A bought robot wheel has to run true on a small gearmotor's shaft and come off with hand tools. Along the shaft from the gearbox face, a retaining clip ends at 0.35 mm, and the 3 mm shaft ends at 10.5 mm with a flat, 2.5 mm over, from 1.2 mm on; the wheel's boss, 20.6 mm across, runs from 5.45 to 14.05 mm and has a hexagon bore 12.7 mm across flats with corners of 0.8 mm radius. The wheel is kept on by an external circlip 0.9 mm thick that needs a groove 11.9 mm in diameter and 1.1 mm wide, a sensor stands 10.1 mm from the axis beside the shaft, and the joint carries 0.038 N m when stalled and 26 N at the wheel's middle; 600 a year.

The bore, shoulder and groove must be concentric for the wheel to run true, so the hub is turned from aluminium bar and then milled to its hexagon. Aluminium also holds an M3 thread that is undone at every service.

The collar is 16.5 mm across and 5 mm long. It gives the wheel a shoulder, houses the set screw at mid-length and stays 1.9 mm from the sensor. The screw bears on the shaft's flat. Its tap drill ends 0.95 mm past the axis, so it does not go through the far wall.

The hexagon is 12.55 mm across flats, for a sliding fit. Its corners are turned down to 14.2 mm, because the bore's rounded corners measure about 14.4 mm.

The groove ends 9.7 mm from the collar. Boss and circlip take 9.5 mm, which leaves 0.2 mm of play. Another 1.1 mm of metal beyond the groove backs the clip.

CAD program (FreeCAD, mm):

```python
"""Hub. z runs outward along the shaft from the collar's free face, which stands 0.45 mm from the gearbox face."""

import math

import FreeCAD as App
import Part
from FreeCAD import Vector

BOSS_W = 8.6
HEX = 12.7
HUB_HEX, HUB_CORNERS, HUB_END_D, HUB_L = HEX - 0.15, 14.2, 12.5, 15.8
COLLAR_D, COLLAR_L, HUB_EDGE = 16.5, 5, 0.6
CLIP_T, GROOVE_D, GROOVE_W, WHEEL_PLAY = 0.9, 11.9, 1.1, 0.2  # for a 1/2 in external circlip, SH-50
GROOVE_END = COLLAR_L + BOSS_W + CLIP_T + WHEEL_PLAY
SHAFT_D = 3
SET_D = 3
SET_TAP_DRILL = 2.5
SET_Z = 2.5
SET_DRILL_DEPTH = 9.2

groove, edge = GROOVE_END - GROOVE_W, 0.3
section = [(SHAFT_D / 2 + edge, 0), (COLLAR_D / 2, 0), (COLLAR_D / 2, COLLAR_L), (HUB_CORNERS / 2, COLLAR_L), (HUB_CORNERS / 2, groove - 0.5),
           (HUB_CORNERS / 2 - 0.5, groove), (GROOVE_D / 2, groove), (GROOVE_D / 2, GROOVE_END), (HUB_END_D / 2, GROOVE_END), (HUB_END_D / 2, HUB_L - edge),
           (HUB_END_D / 2 - edge, HUB_L), (SHAFT_D / 2, HUB_L), (SHAFT_D / 2, edge)]
profile = Part.makePolygon([Vector(x, 0, z) for x, z in section + section[:1]])
hub = Part.Face(profile).revolve(Vector(0, 0, 0), Vector(0, 0, 1), 360)
hub = hub.makeFillet(HUB_EDGE, [e for e in hub.Edges
                                if isinstance(e.Curve, Part.Circle) and abs(e.Curve.Radius - COLLAR_D / 2) < 0.01])

corner = HUB_HEX / 2 / math.cos(math.radians(30))
hexagon = Part.makePolygon([Vector(corner * math.cos(math.radians(60 * i)), corner * math.sin(math.radians(60 * i)), COLLAR_L)
                            for i in range(6)] + [Vector(corner, 0, COLLAR_L)])
around = Part.makeCylinder(COLLAR_D / 2, HUB_L, Vector(0, 0, COLLAR_L))
around = around.cut(Part.Face(hexagon).extrude(Vector(0, 0, HUB_L)))
hub = hub.cut(around).removeSplitter()

# the set screw's hole comes in from +y, and its tap drill runs on past the shaft's axis
hub = hub.cut(Part.makeCylinder(SET_D / 2, COLLAR_D, Vector(0, 0, SET_Z), Vector(0, 1, 0)))
drill_end = SET_DRILL_DEPTH - COLLAR_D / 2
hub = hub.cut(Part.makeCylinder(SET_TAP_DRILL / 2, drill_end, Vector(0, -drill_end, SET_Z), Vector(0, 1, 0)))

result = hub.removeSplitter()
Part.show(result)
```
